A servo motor turns a welding robot on its base through one pair of spur gears and a reducer. This part is the small gear on the motor's shaft. Distances run along the shaft from its shoulder.

- Shaft: 19 mm diameter, 43 mm long, shoulder 23.75 mm across. Its key is 6 mm wide and stands 12.0 mm from the axis.
- The shaft's end is tapped M6. The screw's washer is 25 mm across and must clamp the part against the shoulder.
- Mating gear: module 1.5, 20° pressure angle, 102 teeth, from 32 to 46 mm, at 97.5 mm centres.
- Torque: 5.4 N m steady, about 13 N m at peak, both ways, at up to 4,500 rpm.
- Room: a greased chamber 54 mm in diameter.
- 1,500 a year.

The centre distance settles the teeth: 2 × 97.5 / 1.5 − 102 = 28, which makes the tip circle 45 mm and clears the chamber. The teeth run from 31 to 47 mm, 1 mm past the mating gear at each end, so small errors in height don't shorten the contact.

At peak the tooth force is 13 / 0.021 = 620 N. Over 14 mm of face that is about 84 MPa at the root. I use 42CrMo4 with hardened teeth, mainly against wear.

The piece is 47 mm long on a 43 mm shaft. The washer therefore presses on the gear and not on the shaft's end, and holds it hard against the shoulder. Between shoulder and teeth is a plain 34 mm collar. It is smaller than the 38 mm root circle, so the hob runs out freely. The keyway is broached right through to 12.3 mm from the axis, just over the key, and leaves 4.7 mm of collar above it. The 19 mm bore is ground, to keep the teeth true.

CAD program (build123d, mm):

```python
"""Swivel pinion. The shaft's shoulder is at z = 212, and the brief's distances run down from it, toward -z."""

import math
from typing import NamedTuple
from build123d import *

X, Y, Z = Vector(1, 0, 0), Vector(0, 1, 0), Vector(0, 0, 1)
CUT = Mode.SUBTRACT
LEAD_IN = 0.5
SEAL_CONE = 20


def on(origin, way, x=None):
    """The plane through origin that looks along way."""
    way = Vector(way).normalized()
    x = Vector(x) if x is not None else Y * way.X if abs(way.X) > 0.9 else X - way * way.X
    return Plane(Vector(origin), x.normalized(), way)


def polar(r, angle):
    return r * math.cos(math.radians(angle)), r * math.sin(math.radians(angle))


def circle_of(d, angles, first=0):
    """Spots on a circle: a number of them evenly spaced, or at the angles listed."""
    return [polar(d / 2, first + a) for a in ([360 * k / angles for k in range(angles)] if isinstance(angles, int) else angles)]


def level(z, way=Z):
    return on((0, 0, z), way)


def block(x0, x1, y0, y1, z0, z1, r=0):
    box = Solid.make_box(x1 - x0, y1 - y0, z1 - z0, Plane((x0, y0, z0)))
    return box.fillet(r, box.edges()) if r else box


def outline(corners):
    """A face from corners (x, y) or (x, y, radius)."""
    face = Face(Wire.make_polygon([c[:2] for c in corners]))
    face = face if face.normal_at().Z > 0 else Face(Wire.make_polygon([c[:2] for c in corners[::-1]]))
    for x, y, *r in corners:
        if r and r[0]:
            face = face.fillet_2d(r[0], [face.vertices().sort_by_distance((x, y, 0))[0]])
    return face


def oblong(x0, x1, y0, y1, r):
    return [(x0, y0, r), (x1, y0, r), (x1, y1, r), (x0, y1, r)]


def prism(shape, plane, length):
    face = shape if isinstance(shape, Face) else outline(shape)
    return Solid.extrude(plane * face, plane.z_dir * length)


class Turned(NamedTuple):
    """A stepped round piece along z from start: (diameter, up to) outside and inside. cones: by its z, the diameter to which an edge tapers for a lip seal.
    radii: by its (diameter, z), the radius of a corner. grooves: (diameter of the seat, diameter of the floor, from z, width)."""
    start: float
    outer: list
    inner: list = ()
    cones: dict = {}
    radii: dict = {}
    grooves: list = ()

    def edge(self, d, z, chamfer, way):
        """The corners from the face at z onto the diameter d, which lies that way from it."""
        if (d, z) in self.radii:
            return [(d / 2, z, self.radii[d, z])]
        if chamfer > 0 and z in self.cones:
            return [(self.cones[z] / 2, z), (d / 2, z + way * (d - self.cones[z]) / 2 / math.tan(math.radians(SEAL_CONE)))]
        return [(d / 2 - chamfer, z)] * bool(chamfer) + [(d / 2, z + way * abs(chamfer))]

    def contour(self, inside=False):
        """Corners (radius, z) from start to end, with every edge that stands out chamfered."""
        steps, sign = (self.inner or [(0, self.outer[-1][1])], -1) if inside else (self.outer, 1)
        walls = [(self.outer[k][0] - (self.inner[k][0] if self.inner else 0)) / 2 for k in (0, -1)]
        corners, z = [], self.start
        for k, (d, to) in enumerate(steps):
            drops = (sign * (d - steps[k - 1][0]) / 2 if k else walls[0], sign * (d - steps[k + 1][0]) / 2 if k + 1 < len(steps) else walls[1])
            a, b = (round(min(LEAD_IN, drop / 4, (to - z) / 4), 1) if drop > 0.5 and d else 0 for drop in drops)
            corners += self.edge(d, z, sign * a, 1) + self.edge(d, to, sign * b, -1)[::-1]
            z = to
        return corners

    def section(self):
        half = outline(self.contour() + self.contour(inside=True)[::-1])
        for seat, floor, z, width in self.grooves:
            half -= outline(oblong(seat / 2, floor / 2, z, z + width, 0))
        return Plane.XZ * half.face()


def cutters(features):
    return [solid for feature in features for solid in feature.solids()]


class Motor(NamedTuple):
    """A servo motor: flange face on z = 0, shaft along +z."""
    name: str
    grams: int
    square: float
    length: float
    flange: float
    pilot: float
    pilot_h: float
    spots: tuple
    m: int
    shaft: float
    shoulder: float
    tip: float
    key: float
    centre_m: int = 0
    leads: bool = False

    def socket_pad(self):
        return on((self.square / 2 + SOCKET_PAD_H, 0, -0.52 * self.length), X)

    def sockets(self):
        """The mouths of the power and the encoder socket, or of the outlets of its own leads."""
        if self.centre_m:
            return [on((self.square / 2 + 10, y, -0.52 * self.length), X) for y in (-12, 12)]
        return [on((self.square / 2 + 5, -2, z), Y, Z) for z in (-45, -64)]


class Gear(NamedTuple):
    module: float
    teeth: int
    z0: float
    z1: float
    backlash: float = 0.06

    @property
    def tip(self):
        return self.module * (self.teeth + 2)


SERVO = "AC servo motor {}, 200 V, with 24 V brake {} N m and absolute encoder"
LARGE_MOTOR = Motor(SERVO.format("1.1 kW, 5.4 N m, 4500 rpm", 9), 6800, 130, 146, 12, 110, 6, tuple(circle_of(145, 4, 45)), 8, 19, 12, 55, 6, 6)
SOCKET_PAD_H = 2
SWIVEL_PINION = Gear(1.5, 28, 165, 181)
SWIVEL_PINION_BLANK = Turned(SWIVEL_PINION.z0, [(SWIVEL_PINION.tip, SWIVEL_PINION.z1), (34, 212)], [(LARGE_MOTOR.shaft, 212)])
KEYWAY_TO = 12.3  # DIN 6885 for a 6 x 6 key


def half_tooth(gear, r, teeth):
    """Half the angle, in degrees, that an involute tooth of 20 degrees covers at radius r."""
    pitch_r = gear.module * teeth / 2
    involute = lambda radius: math.tan(a := math.acos(min(pitch_r * math.cos(math.radians(20)) / radius, 1))) - a
    return math.degrees((math.pi * gear.module / 2 - gear.backlash) / (2 * pitch_r) + involute(pitch_r) - involute(r))


def toothed(blank, gear, cuts=()):
    radii = [gear.module * (gear.teeth / 2 + h) for h in (-1.25, -0.75, 0.1, 1.05)]
    flank = [polar(r, half_tooth(gear, r, gear.teeth) - 180 / gear.teeth) for r in radii]
    other = [(x, -y) for x, y in flank]
    with BuildSketch() as gap:
        with BuildLine():
            Polyline(flank[1], flank[0], other[0], other[1])
            ThreePointArc(*flank[1:])
            ThreePointArc(*other[1:])
            Polyline(flank[3], (radii[3] + 1, 0), other[3])
        make_face()
    with BuildPart() as wheel:
        revolve(blank.section(), Axis.Z)
        with PolarLocations(0, gear.teeth, 180 / gear.teeth):
            add(prism(gap.face(), level(gear.z0), gear.z1 - gear.z0), mode=CUT)
        if cuts:
            add(cutters(cuts), mode=CUT)
    return wheel.part


wheel = toothed(SWIVEL_PINION_BLANK, SWIVEL_PINION)
with BuildPart() as pinion:
    add(wheel)
    add(block(0, KEYWAY_TO, -LARGE_MOTOR.key / 2, LARGE_MOTOR.key / 2, 160, 220), mode=CUT)

result = pinion.part
```
